- Cross-piece at the rear of one body segment of a snake robot. It ties two side plates together and carries the rear of a round cover and the strips inside its hems.
- Datum: segment centre line; heights from the floor.
- Side plates: PVC, 5 mm thick, outer faces 15.5 mm out. Each has a slot open at the top, 5.1 mm wide fore and aft, with its floor 55.5 mm up.
- A deck lies above, its underside 65.5 mm up.
- Cover: inner radius 49 mm about a centre 44.5 mm up.
- Hem strips butt on the front face; a 2.2 mm screw enters each from behind, 39.5 mm out and 22 mm up.
- Sliding parts and leads pass within 33 mm of the centre, up to 47 mm high.
- Two 2.5 mm screw tips hang down to 63 mm, 6 mm either side of the centre.
- Lifting the robot bent twists the frame by an estimated 9 N m.
- Dry indoor use; 23 a year.

The piece has to straddle the side plates, hold the cover round and leave the middle open. I mill it from 6 mm PVC sheet faced to 5 mm, which fits the slots and takes the same cement as the plates. Sheet sold as 5 mm can be thicker than the slots' 5.1 mm.

Its outline follows the cover at 48.97 mm radius. An opening 70 mm wide, with its top 50 mm above the floor, clears the sliding parts by 2 mm a side and leaves room for the leads.

Over the side plates a bar 10 mm deep drops into the slots, and the seat below it grips their outer faces, so the plates can't spread. Round reliefs let their square corners seat. A notch 18 mm wide and 3 mm deep clears the screw tips by 0.5 mm.

The legs run down to 17.5 mm. They are still 8.5 mm wide at the 2.5 mm screw holes. The twist is shared with the rest of the frame, and its stress here is to be tested.

The part in CadQuery (millimetres):

```python
"""Rib. Straddles the side plates, and carries the hem strips (rails) and the cover's rear end.

Drawn lying flat: x runs across from the centre line, y is the height over the floor,
and z runs from the front face to the rear one.
"""

import cadquery as cq

PITCH = 94
BOARD = 5  # what enters a notch is faced to this from 6 mm sheet
SKIN = 1
GLUE_GAP = 0.1  # a notch is so much wider than what is cemented into it
RELIEF_R = 1.6  # clears the router's radius out of inside corners
INSIDE_R = 2
SMALL_CLEAR = 2.5
AXIS_Z = 44.5
COVER_FRONT_R, COVER_REAR_R = 53.5, 49.5  # the cover's outside at the segment's front and rear hinges, PITCH apart
RAIL_SCREW = (39.5, 22)
SPINE_IN = 10.5  # inner face of a side plate
SPINE_OUT = SPINE_IN + BOARD
DECK_TOP = 70.5
DECK_LOW = DECK_TOP - BOARD
RIB_X = 78
RIB_SEAT_Z, RIB_ARCH_Z, RIB_FOOT_Z, RIB_OPENING = 55.5, 50, 17.5, 70
RIB_NOTCH_W, RIB_NOTCH = 18, 3


def cover_radius(x, front_r=COVER_FRONT_R, rear_r=COVER_REAR_R):
    return front_r + (rear_r - front_r) * x / PITCH


RIB_R = cover_radius(RIB_X + BOARD) - SKIN
SIDES = (-1, 1)  # left, right


def block(x0, x1, y0, y1, radius=0):
    body = (
        cq.Workplane("XY")
        .center((x0 + x1) / 2, (y0 + y1) / 2)
        .rect(x1 - x0, y1 - y0)
        .extrude(BOARD)
    )
    return body.edges("|Z").fillet(radius) if radius else body


def reliefs(*corners):
    """Round reliefs at inside corners; each corner comes with the diagonal that points into the open."""
    return (
        cq.Workplane("XY")
        .pushPoints([(x + dx * RELIEF_R * 0.65, y + dy * RELIEF_R * 0.65) for x, y, dx, dy in corners])
        .circle(RELIEF_R)
        .extrude(BOARD)
    )


def mortise(x0, x1, y0, y1):
    """A notch or mortise with its play for cement and its four reliefs."""
    x0, x1, y0, y1 = x0 - GLUE_GAP / 2, x1 + GLUE_GAP / 2, y0 - GLUE_GAP / 2, y1 + GLUE_GAP / 2
    return block(x0, x1, y0, y1).union(
        reliefs((x0, y0, 1, 1), (x1, y0, -1, 1), (x0, y1, 1, -1), (x1, y1, -1, -1))
    )


rib = (
    cq.Workplane("XY")
    .center(0, AXIS_Z)
    .circle(RIB_R)
    .extrude(BOARD)
    .intersect(block(-PITCH, PITCH, RIB_FOOT_Z, DECK_LOW))
    .cut(block(-RIB_OPENING / 2, RIB_OPENING / 2, 0, RIB_ARCH_Z, 4))
    .cut(mortise(-SPINE_OUT, SPINE_OUT, 0, RIB_SEAT_Z - GLUE_GAP / 2))
    # room for the two screw tips that come through the deck
    .cut(block(-RIB_NOTCH_W / 2, RIB_NOTCH_W / 2, DECK_LOW - RIB_NOTCH, DECK_LOW + RIB_NOTCH, INSIDE_R))
)
rail_holes = (
    cq.Workplane("XY")
    .pushPoints([(side * RAIL_SCREW[0], RAIL_SCREW[1]) for side in SIDES])
    .circle(SMALL_CLEAR / 2)
    .extrude(BOARD)
)

result = rib.cut(rail_holes)
```
